- Job: hold a servo motor's stator, join its two end shields and lead heat to the front one. Datum: front joint face, z rearward, y up.
- Stator: Ø46.08, z = 12.1 to 52.1, fitted from the rear. A ring on its front face has a notch at −y, 1.7 wide, open outward from radius 21.4. Winding heads start at z = 7.1 and need Ø45.
- Shields: joint faces 57 apart; registers Ø46.47 × 3.7 with O-rings 44 × 1.
- Four M2.5 screws run the full length on Ø52, at 59° + 90°k. A spring pin 3 × 10 is pressed in at each end at (22, 14.5).
- M4 heads, Ø7 × 4, stand on Ø63 at 45° beside this part's front end, from z = 0 to 4, and need a straight key from the rear. Width at most 53.
- Torque 2.5 N m; heat 49 W. Wet factory, IP65. 10,000 a year.

An extrusion suits a body whose section hardly changes: the five Ø3 passages, the corner reliefs and an inner key all come from the die, without draft. 6063-T6 extrudes well and conducts heat well.

The section is 50 mm square, with corners stepped back 7.5 mm for the M4 heads and key. The wall outside a screw passage is 1.2 mm. Between passage and register bore it is 1.25 mm, and at the mouth of the O-ring's lead-in 0.95 mm, the thinnest spot.

Boring to Ø46 gives the stator 0.08 mm of shrink fit, for grip and heat flow. The bore stops at z = 12.1, where the extruded Ø45 remains as a shoulder. There the 1.5 mm key also survives and enters the stator's notch with 0.1 mm each side. Both ends are bored Ø46.5 × 3.8, with tapered lead-ins for the O-rings.

The model, in FreeCAD:

```python
"""Housing. Bored for both registers and the stator; the key is left standing in front of the stator's shoulder."""

import math
import FreeCAD as App
import Part
from FreeCAD import Vector

flange_t = 5.5
tie_circle, tie_angle = 52, 59
frame = 50
arm = 35
arm_r = 1.5
relief_r = 1.5
housing_length = 57
housing_at = flange_t
edge = 0.3
register_d = 46.5
counterbore_h = 3.8
seal_lead = 0.7
housing_bore, passage_d = 45, 3
dowel_place = (22, 14.5)
stator_key_w = 1.5
stator_key_radius = 21.5
stack_at = 17.6
stator_d = 46


def polar(radius, angle):
    return radius * math.cos(math.radians(angle)), radius * math.sin(math.radians(angle))


def outline(points):
    """A face through the points of a square-cornered shape; the third number rounds that corner."""
    arcs = []
    for i, (x, y, radius) in enumerate(points):
        corner = Vector(x, y, 0)
        before = points[i - 1]
        after = points[(i + 1) % len(points)]
        back = (Vector(before[0], before[1], 0) - corner).normalize()
        ahead = (Vector(after[0], after[1], 0) - corner).normalize()
        middle = corner + (back + ahead) * (radius * (1 - math.sqrt(0.5)))
        arcs.append((corner + back * radius, middle, corner + ahead * radius))
    edges = []
    for i, arc in enumerate(arcs):
        edges.append(Part.Arc(*arc).toShape())
        edges.append(Part.LineSegment(arc[2], arcs[(i + 1) % len(arcs)][0]).toShape())
    return Part.Face(Part.Wire(edges))


def quartered(points):
    """The points of one quarter, repeated round the axis."""
    out = []
    for _ in range(4):
        out += points
        points = [(-p[1], p[0], *p[2:]) for p in points]
    return out


def register_mouth(face, way):
    """The lead-in of a bore that takes a register; the bore runs along z (1) or against it (-1)."""
    return Part.makeCone(register_d / 2 + edge, register_d / 2, seal_lead, Vector(0, 0, face), Vector(0, 0, way))


tie_places = [polar(tie_circle / 2, tie_angle + 90 * k) for k in range(4)]
frame_points = quartered([(frame / 2, arm / 2, arm_r), (arm / 2, arm / 2, relief_r), (arm / 2, frame / 2, arm_r)])
stator_key = [(side * stator_key_w / 2, -radius, edge) for side, radius in ((-1, housing_bore / 2 + 1), (1, housing_bore / 2 + 1), (1, stator_key_radius), (-1, stator_key_radius))]


def housing_body():
    """The extruded section; the corner reliefs clear the mounting screws and their key."""
    along = Vector(0, 0, housing_length)
    body = outline(frame_points).extrude(along)
    # the bore's seam lies within the key
    bore = Part.makeCylinder(housing_bore / 2, housing_length)
    bore.rotate(Vector(0, 0, 0), Vector(0, 0, 1), -90)
    body = body.cut(bore.cut(outline(stator_key).extrude(along)))
    for x, y in tie_places + [dowel_place]:
        body = body.cut(Part.makeCylinder(passage_d / 2, housing_length, Vector(x, y, 0)))
    return body


stator_from = stack_at - housing_at
rear_register = housing_length - counterbore_h

housing_front_bore = [Part.makeCylinder(register_d / 2, counterbore_h),
                      register_mouth(0, 1)]
housing_rear_bore = [Part.makeCylinder(stator_d / 2, housing_length - stator_from, Vector(0, 0, stator_from)),
                     Part.makeCylinder(register_d / 2, counterbore_h, Vector(0, 0, rear_register)),
                     Part.makeCone(stator_d / 2, register_d / 2, seal_lead, Vector(0, 0, rear_register - seal_lead)),
                     register_mouth(housing_length, -1)]

housing = housing_body()
for bore in housing_front_bore + housing_rear_bore:
    housing = housing.cut(bore)

result = housing.removeSplitter()
Part.show(result)
```
